- Rear shell of a hand-held toy remote. It backs the circuit board against key presses of 2 to 3 N and closes round a coin cell to UL 4200A.
- Datum: middle of the seam; x along, y across, z toward the keys, mm.
- Front shell: round-ended outline 69 × 36; rebate 1 high, starting 1.05 inside it.
- Board underside: z −0.4.
- Two 1.7 screws from behind at (23.5, 4.6) and (−23.5, −4.6), heads seated at z −1.6.
- CR2032, 20 across, at (−3, 0), lower face z −4.4, changed from behind.
- Door: 34.6 × 24 × 1.2, corner radius 4, centred (2.3, 0), outer face z −8. Two hooks rise at x −13.85 and reach to −15.25, undersides z −5.65.
- Door screw at (15.6, 0): 1.7 thread from z −4.7 to −0.9, through a door boss 5.6 across that ends at z −5.3.
- 200,000 a year.

An opening for the cell, a seat for the door and props for the board all face along one axis, so an ABS moulding in two plates does it without slides.

The shell is 8 mm deep with 2 mm walls, and its flanks lean in by 17°. A lip 0.8 mm high enters the front's rebate.

The door lies in a rebate with 0.15 mm round it. The floor there is thickened inside to leave 1.0 mm, and a 22 mm square opening lets the cell through. Its edge is the ledge for the hooks, which overlap it by 1.25 mm. A notch at the other end admits a fingernail.

Five props reach the board: two screw tubes, two slim posts opposite them, and the boss in which the door's screw forms its thread. That spreads the key presses. The screw's tip stops 0.5 mm short of the board.

The part in CadQuery (millimetres):

```python
"""Remote back. ."""

import math
import cadquery as cq

DRAFT = 0.7
FAR = 60  # length of a cut through everything
PILOT_D = 1.35
CLEAR_D = 1.9
HEAD_ROOM_D = 3.7
BOSS_D = 3.8
TUBE_D = 5.6
REMOTE_L, REMOTE_W = 69, 36
REMOTE_BACK, REMOTE_BEVEL, REMOTE_FLAT, REMOTE_WALL = 8, 6.6, 14, 2
REMOTE_LEAN = 17
REMOTE_BOARD_Z = -0.4
REMOTE_SCREWS = [(23.5, 4.6), (-23.5, -4.6)]
REMOTE_SEAT_Z = REMOTE_BOARD_Z - 1.2
COIN_X = -3
COIN_D = 20
DOOR_X, DOOR, DOOR_T, DOOR_SCREW, DOOR_SEAT_Z = 2.3, (34.6, 24), 1.2, (15.6, 0), -5.3
DOOR_NOTCH, DOOR_NOTCH_Y = (1.6, 5), -5  # for a fingernail, and for the vestige of the door's gate


def post(at, d, z0, z1):
    """A round boss or hole, d across at z0, that widens toward z1."""
    h = abs(z1 - z0)
    tip = d / 2
    cone = cq.Solid.makeCone(
        tip, tip + h * math.tan(math.radians(DRAFT)), h, cq.Vector(*at, z0), cq.Vector(0, 0, z1 - z0)
    )
    return cq.Workplane(obj=cone)


def rounded_block(at, length, width, radius, z, height):
    """A block with rounded upright edges, centred on at, that rises (or falls) from z."""
    return (
        cq.Workplane("XY", origin=(*at, z))
        .rect(length, width)
        .extrude(height)
        .edges("|Z")
        .fillet(radius)
    )


def capsule(section, length):
    """A half section in the XZ plane, run round both ends of a straight length along Y."""
    end = section.revolve(180, (0, 0, 0), (0, 1, 0))
    half = section.toPending().extrude(length, combine=False).union(end)
    return half.union(half.rotate((0, 0, 0), (0, 0, 1), 180))


def pebble(inset=0):
    """The remote behind its seam, inset from the skin."""
    length = REMOTE_L - REMOTE_W
    r = REMOTE_W / 2 - inset
    h, flat, lean = inset - REMOTE_BACK, REMOTE_FLAT - inset, math.tan(math.radians(REMOTE_LEAN))
    knee = (r - (REMOTE_BEVEL - inset) * lean, inset - REMOTE_BEVEL)
    section = (
        cq.Workplane("XZ", origin=(0, length / 2, 0))
        .moveTo(r, 0)
        .lineTo(*knee)
        .bezier([(r + h * lean, h), (flat, h)], includeCurrent=True)
        .lineTo(0, h)
        .lineTo(0, 0)
        .close()
    )
    return capsule(section, length).rotate((0, 0, 0), (0, 0, 1), 90)


def remote_band(outer, inner, high):
    return (
        cq.Workplane("XY")
        .slot2D(REMOTE_L - 2 * outer, REMOTE_W - 2 * outer)
        .slot2D(REMOTE_L - 2 * inner, REMOTE_W - 2 * inner)
        .extrude(high)
    )


def door_block(grow, z, height):
    return rounded_block((DOOR_X, 0), DOOR[0] + 2 * grow, DOOR[1] + 2 * grow, 4 + grow, z, height)


def back_hollows():
    """What is open from behind: the door's rebate and notch, its screw's seat and the two screw wells."""
    z = DOOR_T - REMOTE_BACK
    hollows = door_block(0.15, z, -FAR / 4)
    hollows = hollows.union(
        rounded_block((DOOR_X + DOOR[0] / 2, DOOR_NOTCH_Y), *DOOR_NOTCH, 0.5, z, -FAR / 4)
    )
    hollows = hollows.union(post(DOOR_SCREW, TUBE_D + 0.3, DOOR_SEAT_Z, -REMOTE_BACK))
    for at in REMOTE_SCREWS:
        hollows = hollows.union(post(at, HEAD_ROOM_D, REMOTE_SEAT_Z, -FAR / 4))
    return hollows


floor = REMOTE_WALL - REMOTE_BACK
body = pebble().cut(pebble(REMOTE_WALL))
body = body.union(remote_band(REMOTE_WALL / 2 + 0.15, REMOTE_WALL - 0.02, 0.8))
for x, y in REMOTE_SCREWS:
    body = body.union(post((x, y), TUBE_D, REMOTE_BOARD_Z, floor - 0.5))
    body = body.union(post((x, -y), 2.4, REMOTE_BOARD_Z, floor - 0.5))
body = body.union(door_block(1.2, floor - 0.5, 0.7))
body = body.union(post(DOOR_SCREW, TUBE_D + 2.3, DOOR_SEAT_Z + 1, floor - 0.5))
body = body.union(post(DOOR_SCREW, BOSS_D, REMOTE_BOARD_Z, floor))
body = body.cut(back_hollows())

back = cq.Workplane("XY", origin=(0, 0, -REMOTE_BACK))
body = body.cut(rounded_block((COIN_X, 0), COIN_D + 2, COIN_D + 2, 3, -REMOTE_BACK, REMOTE_BACK))
body = body.cut(back.pushPoints(REMOTE_SCREWS).circle(CLEAR_D / 2).extrude(REMOTE_BACK))
body = body.cut(back.pushPoints([DOOR_SCREW]).circle(PILOT_D / 2).extrude(REMOTE_BACK))

result = body
```
